Housing for one wheel drive of a 300 g toy robot. In mm: u lengthwise and v up from the wheel axle, w outward from the robot's centre plane.

- Motor, size 130, 17 g: can 20.1 across, 15.1 over its flats, 25 long, front edge rounded 0.8; boss 6.15; rear bearing 10 across, to w −9. Axis u −11.5, v 14.5; front face w 18.3, can inboard. It must stay put in a 0.5 m fall.
- Two 2 mm steel pins at v 14.5, u 0 and 12, carry greased gears 18.6 across, starting at w 21.9 and 24.3. Tooth load 7 N.
- Axle end, 3 mm, starts at w 28.2.
- Lid: meets the case at w 29.3 and holds the pins' outer ends; 2.2 mm screws at (u, v) = (−20.3, 12.5), (20.6, 6), (6, 26.6).
- Light-gate board, 12.8 × 9 × 1: underside v 23.3, u −18.9 to −6.1, w 20.1 to 29.1.
- Fixing post: top at u 18, v 9, w 14.3; 2.2 mm screw.
- Battery bay: below v 3.3, inboard of w 28.1. A terminal's solder tab stands out of it to v 5.1, or 5.2 when pushed home, at u −16.4 to −13.4, w 26.5 to 26.8.
- Base, round the motor: a rib under the socket, up to v 5.2 at w 11.5 to 12.7, and a buttress behind the rear bearing, at w −9.2.

200,000 a year.

Acetal suits both jobs here: the axle can turn directly in it, and it bends far enough for snap latches. The case is one injection moulding, open toward the lid.

The motor needs no screws. It slides 12 mm deep into a socket, where four ribs grip the can with 0.04 mm of crush. Two latches snap behind its rear end and overlap it by 0.6 mm. At about 13 mm long and 1.3 mm thick they strain 1.5 × 1.3 × 0.6 / 13² = 0.7%. In a fall that drives the motor inboard, the base's buttress stops its rear bearing after 0.2 mm, so the latches carry little of the blow.

The gear chamber has 1.2 mm walls and follows the gears closely, because the battery bay lies just below. The band under the motor that ends in the lower latch has a recess over the terminal's solder tab: a plain band comes down to v 5.16 there, and a tab pushed home reaches 5.2, so they would overlap by 0.04 mm. The recess goes up to v 5.5, from u −17 to −13 and from w 26 to the rim, where the lid's side of the mould forms it. It clears the tab by 0.3 mm, and 1.2 mm of wall stays above. Each pin is pressed into a blind hole that runs up through a boss, and the boss also sets its gear's height.

A window in the chamber's top lets the light gate reach in, and grooves round it hold the board. A lug with a closed hole lies on the fixing post.

The model, in FreeCAD:

```python
"""Gear case. x is u and z is w; y is v + 18, as it counts from the floor under the wheel."""

import FreeCAD as App
import Part
from FreeCAD import Vector
from math import cos, radians, sin, tan

FINE_DRAFT = 0.7  # on ribs, bosses and bores
SHUT_OFF = 4  # on the edges of windows, where the halves of a mould shut on each other
COVE, ROOT = 0.7, 0.4  # radii of the inside corners between walls, and at the roots of ribs and bosses
SMALL = (2.2, 6.5, 1.7, 2.5, 4.4)
WHEEL_R = 18
AXLE, AXLE_D, AXLE_X, AXLE_PLAY = (0, WHEEL_R), 3, (28.2, 43.1), 0.15
MODULE = 0.5
PINION_TEETH, BIG_TEETH, SMALL_TEETH, OUTPUT_TEETH = 10, 36, 12, 46
GEAR_Z = WHEEL_R + MODULE * (SMALL_TEETH + OUTPUT_TEETH) / 2
PINS = [(0, GEAR_Z), (MODULE * (BIG_TEETH + SMALL_TEETH) / 2, GEAR_Z)]
MOTOR = (-MODULE * (PINION_TEETH + BIG_TEETH) / 2, GEAR_Z)
MOTOR_D = 20.1
MOTOR_FLATS = 15.1
MOTOR_BOSS = 6.15
MOTOR_CAN = 25
SOCKET_DEPTH, SOCKET_PLAY, SOCKET_RIBS = 12, 0.12, (28, 152, 208, 332)  # four crush ribs grip its can
LATCH, LATCH_WINDOW, LATCH_CATCH = (9.8, 1.45), 5, 0.6  # two latches snap behind it: width, height over its flats
CASE_BACK = 18.3
CASE_FLOOR = 19.9
CASE_RIM = 29.3
CASE_WALL = 1.2
CHAMBER_R, DRUM_R = 9.7, 12.25
GEAR_X = (21.9, 24.3, 26.9)
PIN_D = 2
PIN_X = (19.2, 32.8)
CLUTCH_R = 8.8
OUTPUT_GATE, GATE_TRACK = CLUTCH_R + 1, (2.6, 0.4)  # the output gear turns on the axle, 0.2 off the rim: radius of its moulding gate, whose vestige runs in a groove of the case: width, depth
CASE_SCREWS = [(-20.3, 30.5), (20.6, 24), (6, 44.6)]
MOUNT, LUG = (14.3, 18, 27), 2  # top of the post under the case's lug: its z, x and y, in this order
GATE_BOARD, GATE_Z = (-18.9, -6.1, 20.1, 29.1), 41.3  # x and z of its edges
GATE_LEDGE, GATE_SILL = 1.4, 20.9  # it stands in a groove round a window of the case: the groove's depth at the sill, and z of the sill
TAB_RECESS = (-17, -13), 23.5, 26  # over the solder tab of a battery terminal, which reaches y 23.2: x of its flanks, y of its roof, z of its inner end
UP = Vector(0, 0, 1)


def post(tip, root, d, draft=FINE_DRAFT):
    """A round boss or core pin, d across at its tip and thicker toward its root."""
    tip = Vector(tip)
    way = Vector(root) - tip
    if not draft:
        return Part.makeCylinder(d / 2, way.Length, tip, way)
    return Part.makeCone(d / 2, d / 2 + way.Length * tan(radians(draft)), way.Length, tip, way)


def at_level(edges, level):
    """Those of the edges that lie flat at this level."""
    return [edge for edge in edges if all(abs(p.z - level) < 0.001 for p in edge.discretize(3))]


def footed(tip, root, d, draft=FINE_DRAFT):
    """A boss that flares into the wall at its root."""
    length = tip[2] - root[2]
    r = d / 2 + length * tan(radians(draft))
    reach = ROOT * tan(radians(45 - draft / 2))
    corner = Vector(r, 0, -length)
    centre = Vector(r + reach, 0, ROOT - length)
    start = corner + Vector(-sin(radians(draft)), 0, cos(radians(draft))) * reach
    middle = centre + (corner - centre).normalize() * ROOT
    end = Vector(r + reach, 0, -length)
    flare = Part.Arc(start, middle, end).toShape()
    outline = Part.makePolygon([
        end,
        Vector(r + ROOT + 0.05, 0, -length),
        Vector(r + ROOT + 0.05, 0, -length - 0.3),
        Vector(0, 0, -length - 0.3),
        Vector(0, 0, 0),
        Vector(d / 2, 0, 0),
        start,
    ])
    section = Part.Face(Part.Wire([flare] + outline.Edges))
    return section.revolve(Vector(0, 0, 0), UP, 360).translated(Vector(tip))


def pilot(mouth, bottom, screw):
    """The drafted hole in which a screw forms its thread."""
    return post(bottom, mouth, screw[2] + 0.08 - 2 * (Vector(bottom) - Vector(mouth)).Length * tan(radians(FINE_DRAFT)))


def lead_in(mouth, way, d):
    """The chamfer at the mouth of a hole that runs along `way`."""
    return post(Vector(mouth) + Vector(way) * 0.5, Vector(mouth) - Vector(way) * 0.1, d - 0.1, 35)


def slab(x, y, z, tip=None, draft=FINE_DRAFT):
    """A block between the given limits; with tip ("+Z" or "-Y", for example) it is a rib that has this size at that end and grows toward its root."""
    x, y, z = sorted(x), sorted(y), sorted(z)
    if tip is None:
        return Part.makeBox(x[1] - x[0], y[1] - y[0], z[1] - z[0], Vector(x[0], y[0], z[0]))
    upright = tip[1] == "Z"
    # a wedge grows along y, so an upright one is turned about x
    (low, high), (v0, v1) = (z, (-y[1], -y[0])) if upright else (y, z)
    more = (high - low) * tan(radians(draft))
    a, b = (0, more) if tip[0] == "-" else (more, 0)
    block = Part.makeWedge(x[0] - a, low, v0 - a, v0 - b, x[0] - b, x[1] + a, high, v1 + a, v1 + b, x[1] + b)
    return block.rotated(Vector(0, 0, 0), Vector(1, 0, 0), 90) if upright else block


def rounded(centres, r, low, high, draft):
    """A block with round corners of radius r at low, about centres that run counterclockwise from the lower right; it widens toward high."""
    turn = 360 / len(centres)
    wires = []
    for level, radius in ((low, r), (high, r + (high - low) * tan(radians(draft)))):
        arcs = [Part.makeCircle(radius, Vector(x, y, level), UP, i * turn - 90, (i + 1) * turn - 90) for i, (x, y) in enumerate(centres)]
        edges = []
        for arc, following in zip(arcs, arcs[1:] + arcs[:1]):
            edges += [arc, Part.makeLine(arc.valueAt(arc.LastParameter), following.valueAt(following.FirstParameter))]
        wires.append(Part.Wire(edges))
    return Part.makeLoft(wires, True, True)


def chamber(grow, low, high, draft, corner=0):
    """The room of the gear train, or the wall round it; it widens toward high, and round the gears its edge at low has the radius corner."""
    y0, y1 = GATE_BOARD[:2]
    shape = rounded([PINS[1], PINS[0]], CHAMBER_R + grow, low, high, draft)
    if corner:
        shape = shape.makeFillet(corner, at_level(shape.Edges, low))
    shape = shape.fuse(motor_cup(grow + 0.1, low, high, draft)).removeSplitter()
    if grow:
        r = 2.2
        left, right = y0 - grow + r, y1 + grow - r
        bottom, top = GEAR_Z + r, GATE_Z + 1.1 + grow - r
        shape = shape.fuse(rounded([(right, bottom), (right, top), (left, top), (left, bottom)], r, low, high, draft)).removeSplitter()
        shape = shape.fuse([post((*at, low), (*at, high), SMALL[4], draft) for at in CASE_SCREWS[1:]]).removeSplitter()
    else:
        shape = shape.cut(post((*CASE_SCREWS[0], high), (*CASE_SCREWS[0], low), SMALL[4]))
    return shape


def gate_window(start):
    """The opening in the case's wall, through which the light gate reaches in and its lead comes out."""
    y0, y1 = GATE_BOARD[:2]
    return slab((y0 + GATE_LEDGE, y1 - GATE_LEDGE), (start, GATE_Z + 4), (GATE_SILL, CASE_RIM), "-Z", SHUT_OFF)


def motor_cup(grow, tip, root, draft, corner=0):
    """The motor's section between two levels, drafted toward the root; its edge at the tip has the radius corner."""
    can = post((*MOTOR, tip), (*MOTOR, root), MOTOR_D + 2 * grow, draft).rotated(Vector(*MOTOR, 0), UP, 90)
    flats = slab((-40, 40), (GEAR_Z - MOTOR_FLATS / 2 - grow, GEAR_Z + MOTOR_FLATS / 2 + grow), (tip, root), "-Z" if tip < root else "+Z", draft)
    if corner:
        can, flats = [form.makeFillet(corner, at_level(form.Edges, tip)) for form in (can, flats)]
    return can.common(flats)


def latch_window(up, reach=8):
    """The window in the upper (1) or lower (-1) latch, through which its barb is moulded."""
    inner = GEAR_Z + up * (MOTOR_FLATS / 2 - LATCH_CATCH - 0.1)
    return slab((MOTOR[0] - LATCH_WINDOW / 2, MOTOR[0] + LATCH_WINDOW / 2), (inner, inner + up * reach), (CASE_BACK - MOTOR_CAN - 0.1, CASE_BACK + 0.1), "-Y" if up > 0 else "+Y")


y0, y1 = GATE_BOARD[:2]
mouth, tail, flat = CASE_BACK - SOCKET_DEPTH, CASE_BACK - MOTOR_CAN - 0.1, MOTOR_FLATS / 2
chamfers = lead_in((*MOTOR, mouth), (0, 0, 1), MOTOR_D + 2 * SOCKET_PLAY + 0.3).rotated(Vector(*MOTOR, 0), UP, 90)
chamfers = chamfers.common(slab((-40, 40), (GEAR_Z - flat, GEAR_Z + flat), (0, CASE_BACK)))

case = chamber(CASE_WALL, CASE_BACK, CASE_RIM, FINE_DRAFT, COVE + CASE_WALL)
drum = Part.makeCylinder(DRUM_R + CASE_WALL, CASE_RIM - AXLE_X[0], Vector(*AXLE, AXLE_X[0]))
case = case.fuse(drum.rotated(Vector(*AXLE, 0), UP, 90)).removeSplitter()
case = case.makeFillet(COVE, sorted(at_level(case.Edges, AXLE_X[0]), key=lambda edge: edge.Length)[:-1])
case = case.fuse(motor_cup(1.35, mouth, CASE_RIM, 0.55)).removeSplitter()
case = case.fuse(slab((MOTOR[0] - LATCH[0] / 2, MOTOR[0] + LATCH[0] / 2), (GEAR_Z - flat - LATCH[1], GEAR_Z + flat + LATCH[1]), (tail - 2, CASE_RIM), "-Z", 0.55)).removeSplitter()
x, y, z = MOUNT
case = case.fuse(slab((y - 3.2, y + 3.2), (z + 0.07, z + LUG - 0.07), (x - 3, CASE_BACK + 2.5), "-Z", 0.5)).removeSplitter()
case = case.cut([motor_cup(SOCKET_PLAY, CASE_BACK, tail - 3, 0.55, COVE), chamfers, chamber(0, CASE_FLOOR, CASE_RIM, FINE_DRAFT)]).removeSplitter()
case = case.makeFillet(COVE, at_level(case.Edges, CASE_FLOOR))

for up in (1, -1):
    barb = [(flat + 0.8, tail + 0.5), (flat - LATCH_CATCH, tail + 0.5), (flat - LATCH_CATCH, tail - 0.4), (flat + 0.4, tail - 2), (flat + 0.8, tail - 2)]
    half = LATCH_WINDOW / 2 - 0.1
    points = [Vector(MOTOR[0] - half, GEAR_Z + up * r, level) for r, level in barb]
    case = case.fuse(Part.Face(Part.makePolygon(points + points[:1])).extrude(Vector(2 * half, 0, 0))).removeSplitter()
    case = case.cut(latch_window(up))

at = (MOTOR[0] + MOTOR_D / 2 + 0.56, MOTOR[1])
rib = [post((*at, mouth + 3), (*at, CASE_BACK + 0.5), 1.2, 0), Part.makeCone(0.2, 0.6, 2, Vector(*at, mouth + 1))]
for turn in SOCKET_RIBS:
    case = case.fuse([form.rotated(Vector(*MOTOR, 0), UP, turn) for form in rib]).removeSplitter()

case = case.cut(post((y, z + LUG + 1, x), (y, z - 1, x), SMALL[3], 0))
case = case.cut(gate_window(GEAR_Z + 2.5))
across, roof, inner = TAB_RECESS
# the halves of the mould shut on each other at its flanks; its roof leans less, to keep the wall
recess = slab(across, (roof - 1, roof + 1), (inner, CASE_RIM), "-Z", SHUT_OFF)
recess = recess.common(slab((-20, -10), (roof - 0.5, roof), (inner, CASE_RIM), "-Z"))
case = case.cut(recess)

half, depth = GATE_TRACK[0] / 2, GATE_TRACK[1]
track = [(-half, 0), (depth - half, -depth), (half - depth, -depth), (half, 0)]
points = [Vector(AXLE[0], AXLE[1] + OUTPUT_GATE + r, CASE_RIM + level) for r, level in track]
case = case.cut(Part.Face(Part.makePolygon(points + points[:1])).revolve(Vector(*AXLE, 0), UP, 360))
case = case.cut(slab((y0 - 0.05, y1 + 0.05), (GATE_Z - 0.02, GATE_Z + 1.04), (CASE_FLOOR, CASE_RIM), "-Z", 0.5))

case = case.fuse([footed((*at, level - 0.1), (*at, CASE_FLOOR), 4.2) for at, level in zip(PINS, GEAR_X)]).removeSplitter()
holes = [post((*at, PIN_X[0]), (*at, CASE_RIM), PIN_D - 0.04, 0) for at in PINS] + [pilot((*at, CASE_RIM + 0.1), (*at, CASE_FLOOR), SMALL) for at in CASE_SCREWS]
case = case.cut(holes + [post((*MOTOR, CASE_BACK), (*MOTOR, CASE_FLOOR), MOTOR_BOSS + 0.1, 0), post((*AXLE, CASE_RIM - 2), (*AXLE, CASE_RIM), AXLE_D + AXLE_PLAY, 0)])
case = case.cut([lead_in((*at, level - 0.1), (0, 0, -1), PIN_D - 0.04) for at, level in zip(PINS, GEAR_X)] + [lead_in((*MOTOR, CASE_BACK), (0, 0, 1), MOTOR_BOSS + 0.1)])

result = case.removeSplitter()
Part.show(result)
```
